A pull handle stands on a thin perforated grille at each front corner of a rack module. Lead its load past the grille into the side wall: 200 N straight out, or 180 N upward, 40 mm in front of the grille.

Measure from the corner where the grille's back meets the wall's inner face, at the handle's mid-height. The handle's two feet are 11.8 mm from the wall, 37.5 mm above and below, and take M4 screws from behind. Two M4 × 10 screws come through the wall 9.5 mm behind the grille, 30 mm above and below, and project 4.8 mm inside. They need threads.

Room: 45 mm down, 43 mm up, 25 mm inward before the vents, 23 mm back along the wall. Above +39 mm, and from 9 mm back, a deck leaves only 5 mm beside the wall.

Left and right corners mirror each other. 2,000 a year, indoors.

Two faces at right angles, one behind the grille and one on the wall, call for an angle. Standard 20 × 20 × 4 mm steel angle needs only sawing, drilling and tapping, then zinc plating.

At 84 mm long it spans both handle feet and stays inside the height available. The 20 mm leg ends before the vents.

The handle screws pass through 4.5 mm holes, 11.6 mm from the heel. The wall screws enter M4 threads tapped straight into the other leg, where 4 mm gives more than five turns, so no nuts are needed.

A 200 N pull bends the front leg with a lever of 7.6 mm to the wall leg: 200 × 7.6 / (84 × 4² / 6) = 7 MPa. Upward load goes into the wall through the two screws 60 mm apart.

The holes are symmetrical about mid-height, so the same piece turned over serves the other corner.

The model, in CadQuery:

```python
"""Handle bracket. Leads a handle's load past the grille into the side wall. Its heel lies on z; turned over, it is the right one."""

import cadquery as cq

SIDES = (-1, 1)
CLEAR = {2.5: 2.9, 3: 3.4, 4: 4.5, 5: 5.5, 6: 6.6, 8: 8.4, 10: 11, 12: 13.5}
T = 1.5  # sheet; its cut edges are brushed, and drawn square
HEIGHT = 310.3
WIDTH = 433
HALF = WIDTH / 2
FIT = 0.2  # on each face of a side wall, for paint and the scatter of the bends
WALL = HALF - T - FIT  # outer face of a side wall
INSIDE = WALL - T
NEST = INSIDE - FIT  # outer face of what stands between the walls
EAR_Z = HEIGHT / 2
EAR_SCREW_Y, EAR_SCREW_Z = 11, (-126, -66, -25, 25, 66, 126)  # from the ear's middle
HANDLE_SPAN = 75
HANDLE_X, HANDLE_Z = 201.5, EAR_Z + sum(EAR_SCREW_Z[:2]) / 2
BRACKET_LEG, BRACKET_T, BRACKET_L = 20, 4, 84  # angle behind each handle

BRACKET_TAPS = [(EAR_SCREW_Y - T, EAR_Z + z - HANDLE_Z) for z in EAR_SCREW_Z[:2]]  # in its own frame

bracket = (
    cq.Workplane("XY")
    .polyline([
        (0, 0),
        (BRACKET_LEG, 0),
        (BRACKET_LEG, BRACKET_T),
        (BRACKET_T, BRACKET_T),
        (BRACKET_T, BRACKET_LEG),
        (0, BRACKET_LEG),
    ])
    .close()
    .extrude(BRACKET_L / 2, both=True)
)
handle_holes = (
    cq.Workplane("XZ")
    .pushPoints([(NEST - HANDLE_X, s * HANDLE_SPAN / 2) for s in SIDES])
    .circle(CLEAR[4] / 2)
    .extrude(-BRACKET_T)
)
taps = cq.Workplane("YZ").pushPoints(BRACKET_TAPS).circle(4 / 2).extrude(BRACKET_T)

result = bracket.cut(handle_holes).cut(taps)
```
